Two of these line up the iron base of a workhead with a 12 mm T-slot in a grinder's table. Each fits a round seat in the underside of the base, 12 mm in diameter and 4 mm deep, with an M4 thread 8 mm deep below it. The seats are 76 mm apart. An M4 x 10 cap screw, with a head 7 mm across and 4 mm high, holds the part and may not stand out beneath it. The slot's lip is at least 11 mm deep. T-bolts do the clamping, so side loads are light, but the base is slid along the slot often. 1,000 a year are needed.

A round tenon can be turned complete from C45 bar and needs no angular setting in its seat. At 11.95 mm it has 0.05 mm of play in the slot. Over 76 mm that lets the base turn by 0.05/76 rad, about 0.04°.

It is 8 mm long: 4 mm in the seat and 4 mm in the slot, well within the lip.

An 8 mm counterbore, 4.5 mm deep, hides the screw head by 0.5 mm and leaves a wall of about 2 mm. Under the head 3.5 mm of steel remains, so 6.5 mm of the screw reaches into the thread. Both rims have a 0.5 mm chamfer, which helps the tenon into seat and slot.

CAD program (build123d, mm):

```python
"""Tenon."""

from build123d import *

PLAY = 0.05
TENON_D, TENON_L, TENON_SEAT = 12, 8, (8, 4.5)
UP = (Align.CENTER, Align.CENTER, Align.MIN)


def rod(d, z0, z1, mode=Mode.ADD):
    with Locations((0, 0, min(z0, z1))):
        Cylinder(d / 2, abs(z1 - z0), align=UP, mode=mode)


def bore(d, z0, z1):
    rod(d, z0, z1, Mode.SUBTRACT)


def rims(*circles):
    """The current part's edges that lie on these (diameter, z) circles about z."""
    return [e for e in edges().filter_by(GeomType.CIRCLE) for d, z in circles
            if abs(e.radius - d / 2) < 1e-4 and (e.arc_center - Vector(0, 0, z)).length < 1e-4]


d = TENON_D - PLAY
with BuildPart() as tenon:
    rod(d, 0, TENON_L)
    chamfer(rims((d, 0), (d, TENON_L)), 0.5)
    bore(4.5, 0, TENON_L)
    bore(TENON_SEAT[0], TENON_L - TENON_SEAT[1], TENON_L)

result = tenon.part
```
